- Lines the cable passage of a hollow robot joint and carries the output's angle to a sensor at the rear.
- Datum: a shoulder in the output flange, where the tube's front end seats. The flange bore in front of it is 26 mm.
- Flange: 28.5 mm bore behind the shoulder, then an M30 × 1 thread from 15.5 to 25 mm, secured with medium thread locker.
- Motor shaft: surrounds the tube with a 31 mm bore and turns at up to 2,000 rpm; no contact.
- Encoder hub: 30 mm bore, bonded on, its rear face at 90.7 mm.
- Bearing: 30 × 37 × 4 mm, front face at 91.4 mm. A 30 mm lip seal runs from 96.2 to 100.2 mm.
- Cover's outer face: 101 mm.
- A 22 mm cable bundle must pass without chafing.
- It must come out from the rear for service.
- 1,000 a year.

Only cables, a magnet ring, a small bearing and a seal's lip load this tube, so drawn 6061 tube, turned down to a 2 mm wall over most of its length, is enough. The lip would wear a groove in bare 6061, so its seat must be hard anodised; 29.98 mm is the size after that. The tube's 26 mm bore stays as drawn and continues the flange's bore without a step, so nothing catches the cables.

Pilot, thread and encoder seat are turned in one chucking, because the magnet ring must run true to the output. The 28.48 mm pilot centres the tube before the M30 × 1 thread draws it onto the shoulder. Behind the thread the outside is 29.96 mm, which clears the fast shaft by 0.5 mm.

A 32 mm collar, 0.7 mm wide, locates the encoder hub on its front and the bearing on its rear. At 101 mm long the tube ends flush with the cover. Two slots in that end, 4 mm wide and 2 mm deep, take the key that unscrews it.

Medium thread locker would shut the tube in: all round 8 mm of thread it holds over 30 N m even at 3 MPa, about twice what the slots can take. So, against the brief, the tube gets one drop of low-strength locker, only on the last turn of its thread that enters the flange, at 24 to 25 mm, and is tightened with 5 N m. At 5 MPa that turn holds π × 30 mm × 1 mm × 5 MPa × 15 mm = 7 N m, so about 12 N m undo the tube. The assembly instructions must name this locker.

The slots reach 1.5 mm past the end's chamfers, where sharp edges would chafe the cables and could nick the seal's lip as the cover goes on. So their edges are brushed round by at least 0.3 mm, inside, outside and at the end face, before the tube is anodised. The program draws these rounds as flats at 45°.

Rounding would leave flanks of only 0.84 mm² on slots 1 mm deep, which yield at 6 N m: too little to undo 5 N m and the locker. At 2 mm deep the flanks keep 2.04 mm², for 2 × 2.04 mm² × 276 MPa × 14 mm = 16 N m. With their rounding the slots end at 98.5 mm, still 1 mm behind the line at 97.5 mm where the seal's lip runs.

CAD program (CadQuery, mm):

```python
"""Wire tube. Its front end, on the flange's shoulder, is z = 0. The stations (Y_... and LENGTH) count from the flange's front face, 3 mm in front of that."""

import cadquery as cq


class Ring:
    """Catalogue sizes of a bearing, seal or magnet."""

    def __init__(self, bore, d, width):
        self.bore, self.d, self.width = bore, d, width


LENGTH = 104
BORE_D = 26
EDGE = 0.3
LEAD = 0.5
GLUE_PLAY = 0.04
SLIP = 0.02
TUBE_BEARING = Ring(30, 37, 4)  # 6706, floating in the cover
Y_TUBE_BEARING = 94.4
TUBE_D, TUBE_PITCH, TUBE_PILOT_D, TUBE_COLLAR_D = TUBE_BEARING.bore, 1, 28.5, 32  # M30 x 1
Y_TUBE = 3
Y_TUBE_THREAD = 19
TUBE_SLOT_W, TUBE_SLOT_DEPTH = 4, 2  # for the key that turns it
SLOT_FLARE = 1  # how far the flats on the slots' edges run on, past both faces of the wall
MOTOR_RING = Ring(58, 71, 1.5)  # the motor's magnet ring; the one on this tube is as thick and lies level with it
RING_LIP = 1
Y_BOARD = 95.5
SENSOR_T = 0.9
READ_GAP = 0.4
Y_RINGS = Y_BOARD - SENSOR_T - READ_GAP - MOTOR_RING.width


def land(d, start, end):
    """A cylinder between two stations, as two points of the half section."""
    return [(d / 2, start - Y_TUBE), (d / 2, end - Y_TUBE)]


Y_HUB_LIP = Y_RINGS + RING_LIP
TUBE = [
    *land(TUBE_PILOT_D - SLIP, Y_TUBE, Y_TUBE_THREAD),
    *land(TUBE_D - GLUE_PLAY, Y_TUBE_THREAD + TUBE_PITCH, Y_HUB_LIP),
    *land(TUBE_COLLAR_D, Y_HUB_LIP, Y_TUBE_BEARING),
    *land(TUBE_D - SLIP, Y_TUBE_BEARING, LENGTH),
    *land(BORE_D, LENGTH, Y_TUBE),
]


def slot_section(x, flare):
    """The slots' outline at x, widened by the flare. Flats at 45 degrees stand for the brushed edges, here at the end face."""
    half, floor = TUBE_SLOT_W / 2 + flare, -TUBE_SLOT_DEPTH - flare
    corners = [(-half, floor), (half, floor), (half, -EDGE), (half + 2 * EDGE, EDGE), (-half - 2 * EDGE, EDGE), (-half, -EDGE)]
    return cq.Wire.makePolygon([cq.Vector(x, y, LENGTH - Y_TUBE + z) for y, z in corners], close=True)


# One cutter makes both slots. It widens toward the bore and toward the outside
SLOT_IN, SLOT_OUT = BORE_D / 2 + EDGE, TUBE_D / 2 - LEAD
SLOT = [(SLOT_IN - SLOT_FLARE, SLOT_FLARE), (SLOT_IN, 0), (SLOT_OUT, 0), (SLOT_OUT + SLOT_FLARE, SLOT_FLARE)]
slots = cq.Solid.makeLoft(
    [slot_section(x, flare) for x, flare in [(-x, flare) for x, flare in SLOT[::-1]] + SLOT], ruled=True)

tube = (
    cq.Workplane("XZ")
    .polyline(TUBE)
    .close()
    .revolve(360, (0, 0, 0), (0, 1, 0))
    .faces("<Z")
    .edges(cq.selectors.RadiusNthSelector(-1))
    .chamfer(EDGE)
    .faces(">Z")
    .edges()
    .chamfer(LEAD)
    .cut(cq.Workplane(obj=slots))
)

result = tube
```
